A laser welding head hangs ahead of a robot's last axis, and this piece carries it there. The datum is the centre of the robot's tool face, which looks down. Left and right are as seen from in front, facing the robot.

Tool face: Ø63 pilot, four M6 threads 11 deep on Ø50, and a 6 mm pin standing 5 out, 25 to the right. The threads stand at 45° to the pin's radius. Head: its flat back is 117 ahead. Its four M5 screws lie 16 and 31 to the right, at 12 and 24 below the face, and reach 9.5 past its back. Its dowel hole and slot, for 5 mm dowels, are 23.5 right and 10.5 left, 18 below. A cable coupling needs an M6 fixing on the left side, 62 ahead.

In a hard stop the wrist puts in 74 N m of bending and 34 N m about its axis. After removal the head must return to the same spot. 300 a year.

Position matters more than strength here, so I mill one solid piece of 6061-T6, with no joint between the tool face and the head's seat.

A round end, R 39, covers the tool face. From it an arm 56 wide and 33 high runs forward to the head. Bending of 74 N m over 56 × 33²/6 = 10,200 mm³ is only 7 N/mm²; the depth is for stiffness.

A 3 mm deep recess fits the Ø63 pilot. The pin enters a slot that lies along the radius, so the pilot centres and the pin only sets the angle. The four M6 heads are sunk 19 from below, which leaves 11 mm under them and lets M6 × 20 screws reach 9 mm into the flange.

The front face has four M5 threads 13 deep and two reamed holes for dowels, 34 apart. They bring the head back to its place without the screws' play.

The part in CadQuery (millimetres):

```python
"""Head adapter."""

import math
import cadquery as cq

PITCH = {5: 0.8, 6: 1}
CLEAR = {6: 6.6}
POINT = 0.3  # a 118 degree drill point, in diameters
LINK_DOWEL = (5, 12, 7)
FLANGE_DOWEL = (6, 12, 7)
FLANGE_PILOT = 63
FLANGE_CIRCLE = 50
HEAD_DOWN = 5
HEAD_LEFT = -17
BEAM_Y, HEAD_T = -140, 46  # the laser beam's y, and the head's thickness
HEAD_BACK = BEAM_Y + HEAD_T / 2
ADAPTER_R = 39
ADAPTER_TOP = 3
ADAPTER_FOOT = -30
NECK_R = 10  # where the round flange runs into the arm


def bore(d, depth, drill, drill_depth):
    """A hole down from the origin: d to its depth, then the drill and its point."""
    return (
        cq.Workplane("XZ")
        .polyline([
            (0, 0),
            (d / 2, 0),
            (d / 2, -depth),
            (drill / 2, -depth),
            *([(drill / 2, -drill_depth)] if drill_depth > depth else []),
            (0, -drill_depth - POINT * drill),
        ])
        .close()
        .revolve(360, (0, 0, 0), (0, 1, 0))
        .val()
    )


def tap(d, depth):
    return bore(d, depth, round(d - PITCH[d] + 0.01, 1), depth + 3 * PITCH[d])


def holes(face, spots, tool):
    """The tool at each spot of a face."""
    return face.pushPoints(spots).eachpoint(lambda loc: tool.moved(loc), useLocalCoordinates=True)


# The round flange and its arm
neck_x = HEAD_LEFT - NECK_R
neck_y = -math.sqrt((ADAPTER_R + NECK_R) ** 2 - neck_x**2)
k = ADAPTER_R / (ADAPTER_R + NECK_R)
adapter = (
    cq.Workplane("XY", origin=(0, 0, ADAPTER_FOOT))
    .moveTo(ADAPTER_R, 0)
    .threePointArc((0, ADAPTER_R), (neck_x * k, neck_y * k))
    .tangentArcPoint((HEAD_LEFT, neck_y), relative=False)
    .lineTo(HEAD_LEFT, HEAD_BACK)
    .lineTo(ADAPTER_R, HEAD_BACK)
    .close()
    .extrude(ADAPTER_TOP - ADAPTER_FOOT)
    .edges("|Z").edges("<Y").fillet(2)
)

# The pilot's seat, with its lead-in, and the bore
adapter = (
    adapter.faces(">Z").workplane(origin=(0, 0, ADAPTER_TOP))
    .circle(FLANGE_PILOT / 2).cutBlind(-ADAPTER_TOP)
    .faces(">Z").edges("%CIRCLE")
    .filter(lambda e: abs(e.radius() - FLANGE_PILOT / 2) < 0.01)
    .chamfer(0.5)
    .faces("<Z").workplane(origin=(0, 0, ADAPTER_FOOT))
    .hole(30)
)

# Flange screws, from below
adapter = (
    adapter.faces("<Z").workplane(origin=(0, 0, ADAPTER_FOOT))
    .polarArray(FLANGE_CIRCLE / 2, 45, 360, 4)
    .cboreHole(CLEAR[6], 11, 19)
)

# A slot that lies along x, for a dowel that only clocks a piloted piece
d, length, pressed = FLANGE_DOWEL
depth = length - pressed + 0.5
adapter = adapter.cut(
    cq.Workplane("XY", origin=(FLANGE_CIRCLE / 2, 0, -depth))
    .rect(d + 2, d + 0.04)
    .extrude(depth)
    .edges("|Z").fillet(d / 2 - 0.1)
)

# Taps and dowel holes for the head
head_face = cq.Workplane("XZ", origin=(0, HEAD_BACK, -HEAD_DOWN))
head_spots = [(x, z) for x in (16, 31) for z in (-7, -19)]
dowel_d, _, dowel_depth = LINK_DOWEL
adapter = adapter.cut(holes(head_face, head_spots, tap(5, 13)))
adapter = adapter.cut(
    holes(head_face, [(23.5, -13), (-10.5, -13)], bore(dowel_d, dowel_depth, dowel_d - 0.2, dowel_depth))
)

# for the clip of the head's coupling
coupling_face = cq.Workplane("ZY", origin=(HEAD_LEFT, HEAD_BACK + 55, (ADAPTER_TOP + ADAPTER_FOOT) / 2))
adapter = adapter.cut(holes(coupling_face, [(0, 0)], tap(6, 12)))

result = adapter
```
